The frame of a one-hand tube bender guides a 9.525 mm square toothed bar through a 107 mm stroke and is itself the upper grip. With z = 0 at the bar's top and y rearward, a 26 mm long key of the front attachment rests at z = −28.5, held by an M8 screw from below at y = 95, which a 13 mm washer sunk under the key keeps in the frame, and pulls forward with 2.3 kN acting at z = 0; 5 mm pins carry a 14 mm wide lever at (y 216, z −23), which swings 40°, and a 16.5 mm wide pawl at (248, −19.5), whose tip meets the bar 20.3 mm ahead of its pin and 11.8 mm above it; the lever's pin is loaded with up to 2.3 kN, the pawl's with up to 2.7 kN. An 11 mm spring pushes up at (261.8, −12.2), a return spring pulls rearward on an M4 screw at y = 150, and the hand squeezes with 300 N, 160 mm behind the lever's pin, on wet and dusty sites, with 20,000 frames needed a year.

The frame needs a long guide, two pin bearings, stops and a strong nose in one light piece. At 20,000 a year, die-cast A380 gives all of these, with drilling only for pins and the anchor thread, and powder coat for the site.

- **Bar channel:** 0.25 mm of play each side at the bar's foot, and more above it for draft. Floors stand where the top is open and roofs where the underside is open, so two die halves form it.
- **Nose:** 46 mm wide. A lip 8.3 mm thick and 5 mm high takes the key's forward pull. The load line passes above the nose, so the seat's rear corner is in tension; it runs out in a 4 mm radius, and two ribs continue to y = 135.
- **Pins:** the pawl slants up to the bar at 30°, so 2300 N along the bar loads its pin with 2300/cos 30° = 2.7 kN. About 4.5 mm of wall each side of the pawl, the thinner of the two places, gives 2700/(2 × 5 × 4.5) = 60 MPa of bearing pressure.
- **Stops:** cast pads end the lever's swing both ways.
- **Grip:** hollow underneath, with 4.5 mm radii along its top edges.

The part in CadQuery (millimetres):

```python
"""Body."""

from math import cos, radians, tan
import cadquery as cq

M4 = 4
M8_HOLE = 9
BAR = 9.525  # 3/8 inch square, which every former's socket takes
NOSE_Y, SEAT_Y, STEP_Y, BRIDGE_Y, WINDOW_Y, GRIP_Y, END_Y = 73.5, 95, 184.5, 201, 248.5, 275, 409
FLARE_Y, WAIST_Y, NOSE_W, WAIST_W, END_W = 112, 190, 46, 29.5, 22  # the plan at the keel
KEEL_Z, DECK_Z, STEP_Z, SEAT_Z, BRIDGE_Z, GRIP_Z, END_Z = -47, -23.5, -26, -28.5, 5.5, 6, 5.5
BELLY = [(NOSE_Y - 2, -43.5), (226, KEEL_Z), (300, -15.5), (393, -14), (399, -18), (END_Y, -18)]
BELLY_ROUNDS = {1: 60, 2: 60, 3: 4, 4: 4}
SEAT_W, GRIP_R, EDGE_R, PANEL_W, PANEL_L, PANEL_DEPTH = 26.4, 4.5, 1.2, 19, 38, 0.8
SEAT_R = 4  # the seat runs out in a radius behind its flat floor
DRAFT, CORE_DRAFT = 1, 1.5
PLAY, ROOF_Z, BED_Z = 0.25, 0.1, -BAR - 0.3  # beside, over and under the bar, with room for the powder coat; the pawls lift it to the roof
CHANNEL = BAR + 2 * PLAY + 0.5  # at its top
WALL, WAIST_WALL, ROOM_W, GUIDE_W, RIB = 3, 6, 17, 14, 4
FLOOR_Z, CEILING_Z, VAULT_Z = BED_Z - RIB, -32, -29.5
NOSE_RIB_X, NOSE_RIB_W, NOSE_RIB_END, NOSE_RIB_Z = 9.7, 5.2, 135, -44  # two ribs that carry the moment past the seat
LEVER_AT = (216, -23)
PAWL_AT = (248, -19.5)
PIN_HOLE = 4.97
BUFFER_Z, BACKSTOP_Y, BACKSTOP_Z, SPRING_SEAT_Z = -33.7, 196.5, -31.6, -12.2  # the lever's two stops and the holding spring's seat
ANCHOR_Y, ANCHOR_Z, BOSS_Z, BOSS_L, PAD_D = 150, -37, -42.5, 16, 9
KEEPER_D = 13
KEEPER_DEPTH = 1.5
LEVER_W = 14
HEEL_TOP = -8.5
SPRING_ARM = 13.8
HOLDING_SPRING = dict(wire=1.6, outer=11, active_coils=5, free_length=22, fitted_length=SPRING_SEAT_Z - PAWL_AT[1] - HEEL_TOP)
KEY_Y = SEAT_Y - SEAT_W / 2


def drafted(corners, radii, z0, z1, angle):
    """A plan, given as counterclockwise corners and their radii at z0, that narrows toward z1."""
    def section(z, inset):
        stations = []
        for k, radius in enumerate(radii):
            before, corner, after = (cq.Vector(*corners[j % len(corners)]) for j in (k - 1, k, k + 1))
            u, v = (corner - before).normalized(), (after - corner).normalized()
            turn, half = u.cross(v).z, u.getAngle(v) / 2
            tip = corner + (v - u) * (inset / turn)
            if radius:
                radius += -inset if turn > 0 else inset
            reach = radius * tan(half)
            middle = tip + (v - u).normalized() * (radius / cos(half) - radius)
            stations.append((radius, tip - u * reach, middle, tip + v * reach))
        last = stations[-1][3]
        wire = cq.Workplane("XY", origin=(0, 0, z)).moveTo(last.x, last.y)
        for radius, start, middle, end in stations:
            wire = wire.lineTo(start.x, start.y)
            if radius:
                wire = wire.threePointArc((middle.x, middle.y), (end.x, end.y))
        return wire.close().val()

    inset = abs(z1 - z0) * tan(radians(angle))
    return cq.Workplane(obj=cq.Solid.makeLoft([section(z0, 0), section(z1, inset)], True))


def tapered(outline, z0, z1, angle, radius=0):
    """A symmetric plan, given as (width, y) stations at z0, that narrows toward z1."""
    points = [(w / 2, y) for w, y in outline] + [(-w / 2, y) for w, y in reversed(outline)]
    return drafted(points, [radius] * len(points), z0, z1, angle)


def revolved(*points):
    """A half section (radius, z), turned about z."""
    return cq.Workplane("XZ").polyline(points).close().revolve(360, (0, 0, 0), (0, 1, 0))


def side_profile(corners, rounds, width=2 * NOSE_W):
    """A side view (y, z) that runs right across. rounds gives corners, by their number, a radius."""
    part = cq.Workplane("YZ", origin=(-width / 2, 0, 0)).polyline(corners).close().extrude(width)
    for k, radius in rounds.items():
        part = part.edges(cq.selectors.NearestToPointSelector((0, *corners[k]))).fillet(radius)
    return part


def body_room():
    """The hollow under the body. Its roofs alternate with the bar's floors, so that two die halves form the channel."""
    def pocket(outline, roof, radius=1.5):
        grow = (roof - KEEL_Z + 1) * tan(radians(CORE_DRAFT))
        ends = [-grow] + [0] * (len(outline) - 2) + [grow]
        core = tapered([(w + 2 * grow, y + e) for (w, y), e in zip(outline, ends)], KEEL_Z - 1, roof, CORE_DRAFT, radius and radius + grow)
        return core.edges(">Z").fillet(1) if radius else core

    nose, waist = NOSE_W - 2 * WALL - 1, WAIST_W - 2 * WAIST_WALL
    guide = [(GUIDE_W, LEVER_AT[0] - 6), (GUIDE_W, LEVER_AT[0] + 6), (ROOM_W, LEVER_AT[0] + 10)]  # keeps the lever's head central
    r = HOLDING_SPRING["outer"] / 2 + 0.3
    return (
        pocket([(nose, NOSE_Y + RIB), (nose, FLARE_Y), (waist, WAIST_Y + RIB)], CEILING_Z)
        .union(pocket([(nose - 3, FLARE_Y + 2), (waist + 3, STEP_Y - 12)], VAULT_Z))
        .union(pocket([(waist + 1, STEP_Y + RIB), (waist + 1, BRIDGE_Y + RIB), *guide, (ROOM_W, GRIP_Y - RIB)], FLOOR_Z))
        .union(pocket([(GUIDE_W, BRIDGE_Y + RIB), *guide[1:], (ROOM_W, WINDOW_Y - RIB)], ROOF_Z))
        .union(pocket([(CHANNEL, BRIDGE_Y), (CHANNEL, WINDOW_Y)], ROOF_Z, 0))
        .union(pocket([(CHANNEL, GRIP_Y), (CHANNEL, GRIP_Y + 2 * RIB)], ROOF_Z, 0))
        .union(pocket([(ROOM_W + 2, GRIP_Y + RIB), (END_W - 2 * WALL - 1.5, END_Y - WALL)], END_Z - WALL))
        .union(revolved((0, FLOOR_Z), (r + 0.2, FLOOR_Z), (r, SPRING_SEAT_Z), (0, SPRING_SEAT_Z))
               .translate((0, PAWL_AT[0] + SPRING_ARM, 0)))
    )


def body_casting():
    side = [(NOSE_W / 2, NOSE_Y), (NOSE_W / 2, FLARE_Y), (WAIST_W / 2, WAIST_Y), (END_W / 2, END_Y)]
    plan = side + [(-x, y) for x, y in reversed(side)]
    body = drafted(plan, [3, 80, 80, 0, 0, 80, 80, 3], KEEL_Z, GRIP_Z + 1, DRAFT)

    back = [(END_Y, END_Z), (GRIP_Y + 1, GRIP_Z), (GRIP_Y, 0), (WINDOW_Y, 0), (WINDOW_Y - 1, BRIDGE_Z), (BRIDGE_Y + 1, BRIDGE_Z),
            (BRIDGE_Y, 0), (STEP_Y, 0), (STEP_Y - 0.7, STEP_Z)]
    rear = KEY_Y + SEAT_W + SEAT_R
    seat = [(rear + 0.2, DECK_Z), (rear, SEAT_Z), (KEY_Y, SEAT_Z), (KEY_Y - 0.2, DECK_Z), (NOSE_Y - 2, DECK_Z)]
    body = body.intersect(side_profile(BELLY + back + seat, {**BELLY_ROUNDS, len(BELLY + back) - 1: 3, len(BELLY + back) + 1: SEAT_R}))
    body = body.edges().filter(lambda e: e.positionAt(0.5).z > 0 and e.Length() > 100).fillet(GRIP_R)

    # Round the bridge, the cheeks, the step and the grip's ends
    def rounded(edge):
        x, y, z = edge.positionAt(0.5).toTuple()
        return (z > 0.5 and edge.Length() < 100
                or abs(z) < 0.01 and (abs(x) > 5 or y < WAIST_Y)
                or abs(y - STEP_Y) < 0.5 and abs(x) > 5
                or y > END_Y - 3 and z > -15)

    body = body.edges().filter(rounded).fillet(EDGE_R)

    # sunk panel
    panel = tapered([(PANEL_W, -PANEL_L / 2), (PANEL_W - 1.5, PANEL_L / 2)], BRIDGE_Z, BRIDGE_Z - PANEL_DEPTH, 20, 1)
    body = body.cut(panel.translate((0, (BRIDGE_Y + WINDOW_Y) / 2, 0)))

    # the bar's channel
    top = CHANNEL / 2
    bed = top - (ROOF_Z - BED_Z) * tan(radians(CORE_DRAFT))
    channel = (
        cq.Workplane("XZ", origin=(0, STEP_Y - 1, 0))
        .polyline([(-bed, BED_Z), (bed, BED_Z), (top, ROOF_Z), (-top, ROOF_Z)])
        .close()
        .extrude(STEP_Y - GRIP_Y - 2)
    )
    body = body.cut(channel).cut(body_room())

    # Ribs, the lever's stops and bosses
    for x in (-NOSE_RIB_X, NOSE_RIB_X):
        rib = tapered([(NOSE_RIB_W, NOSE_Y + 2), (NOSE_RIB_W, NOSE_RIB_END)], VAULT_Z, NOSE_RIB_Z, CORE_DRAFT, 1.5)
        body = body.union(rib.translate((x, 0, 0)))
    body = (
        body
        .union(tapered([(RIB + 1, STEP_Y + 2), (RIB + 1, BACKSTOP_Y)], FLOOR_Z, BACKSTOP_Z, CORE_DRAFT, 1))
        .union(tapered([(LEVER_W, GRIP_Y - RIB - 0.5), (LEVER_W, GRIP_Y - 0.3)], FLOOR_Z, BUFFER_Z, DRAFT, 1))
        .union(tapered([(2 * NOSE_RIB_X, SEAT_Y - BOSS_L / 2), (2 * NOSE_RIB_X, SEAT_Y + BOSS_L / 2)], CEILING_Z, BOSS_Z, CORE_DRAFT))
        .union(revolved((0, ANCHOR_Z), (PAD_D / 2, ANCHOR_Z), (PAD_D / 2 + 0.3, VAULT_Z), (0, VAULT_Z)).translate((0, ANCHOR_Y, 0)))
    )

    # cored lead for the drill
    lead = revolved((0, ANCHOR_Z), (1.55, ANCHOR_Z), (1.25, ANCHOR_Z + 8), (0, ANCHOR_Z + 8))
    body = body.cut(lead.translate((0, ANCHOR_Y, 0)))

    # the nose screw's cored hole and its keeper's recess
    screw = revolved((0, BOSS_Z), (M8_HOLE / 2 + 0.5, BOSS_Z), (M8_HOLE / 2, SEAT_Z - KEEPER_DEPTH), (KEEPER_D / 2 + 0.4, SEAT_Z - KEEPER_DEPTH),
                     (KEEPER_D / 2 + 0.6, SEAT_Z), (0, SEAT_Z))
    return body.cut(screw.translate((0, SEAT_Y, 0)))


pins = cq.Workplane("YZ").pushPoints([LEVER_AT, PAWL_AT]).circle(PIN_HOLE / 2).extrude(WAIST_W, both=True)
anchor_hole = cq.Workplane("XY", origin=(0, ANCHOR_Y, KEEL_Z)).circle(M4 / 2).extrude(-KEEL_Z)

result = body_casting().cut(pins).cut(anchor_hole)
```
